- Holds a hydrophone clear of a towed body's skin, so that it hears the source and not the panel beneath.
- Hydrophone: 22 mm in diameter, 254 mm long, 0.35 kg, on an M8 stud 12 mm long. It lies level, fore and aft, with its axis at least 120 mm above the foot.
- Foot: a stainless plate 221 x 50 mm, its long side fore and aft, to which the stand is welded. Two M8 button screws, heads 14 mm, sit 92.5 mm either side of its middle.
- Loads: water at 4 knots from ahead, and a snagged line pulling 500 N sideways.
- Sea water, no upkeep between surveys.
- Two are needed a year.

Set edge-on to the flow, a flat plate makes little drag, so the stand is a single A-shaped profile in 15.9 mm plate. The hydrophone's axis is 135 mm up.

The base is 144 mm long, which keeps it clear of the foot's screw heads. The middle is cut out, leaving two legs about 13 mm wide and less surface for the water to push on sideways. A 500 N pull at the top bends the legs sideways with about 50 MPa just above the base, which 316 bears easily.

The head is 36 mm long, enough for an M8 thread 16 deep in its end face, with nearly 4 mm of metal on each side of it. Stainless needs no paint and welds to the foot. The laser cuts the outline; only the tapped hole needs a jig.

CAD program (FreeCAD, mm):

```python
"""Hydrophone stand, drawn lying flat: y is the height above the foot, and x runs fore and aft."""

import FreeCAD as App
import Part
from FreeCAD import Vector

T16 = 15.88
PITCH = {3: 0.5, 4: 0.7, 5: 0.8, 6: 1, 8: 1.25, 10: 1.5, 12: 1.75, 14: 1.5, 16: 2, 18: 1.5, 20: 2.5, 22: 1.5, 24: 3, 27: 2, 30: 3.5, 33: 3.5, 36: 4, 42: 4.5}
TAP_DRILL = {3: 2.5, 4: 3.3, 5: 4.2, 6: 5, 8: 6.8, 10: 8.5, 12: 10.2, 14: 12.5, 16: 14, 18: 16.5, 20: 17.5, 22: 20.5, 24: 21, 27: 25, 33: 29.5, 42: 37.5}
DRILL_POINT = 0.3  # of the diameter, 118 degrees
STAND_H, STAND_EYE = 135, 18


def tapped(at, along, size, length):
    """A tapped hole; a blind one is drilled three pitches deeper than its thread."""
    at, along = Vector(*at), Vector(*along)
    d = TAP_DRILL[size]
    depth = length + 3 * PITCH[size]
    thread = Part.makeCylinder(size / 2, length + 1, at - along, along)
    bore = Part.makeCylinder(d / 2, depth, at, along)
    point = Part.makeCone(d / 2, 0, d * DRILL_POINT, at + along * depth, along)
    return [thread, bore, point]


def drill(shape, holes):
    """Cuts holes in a shape."""
    for hole in holes:
        for tool in hole:
            shape = shape.cut(tool)
    return shape


def outline(points):
    """A plate of the stand's thickness with a polygon as its outline."""
    corners = [Vector(x, y, 0) for x, y in points]
    return Part.Face(Part.makePolygon(corners + corners[:1])).extrude(Vector(0, 0, T16))


STAND_HOLES = [tapped((-STAND_EYE, STAND_H, T16 / 2), (1, 0, 0), 8, 16)]

part = outline([(-72, 0), (72, 0), (STAND_EYE, STAND_H - 12), (STAND_EYE, STAND_H + 12), (-STAND_EYE, STAND_H + 12), (-STAND_EYE, STAND_H - 12)])
part = part.cut(outline([(-52, 13), (52, 13), (6, STAND_H - 18), (-6, STAND_H - 18)]))
part = drill(part, STAND_HOLES)

result = part.removeSplitter()
Part.show(result)
```
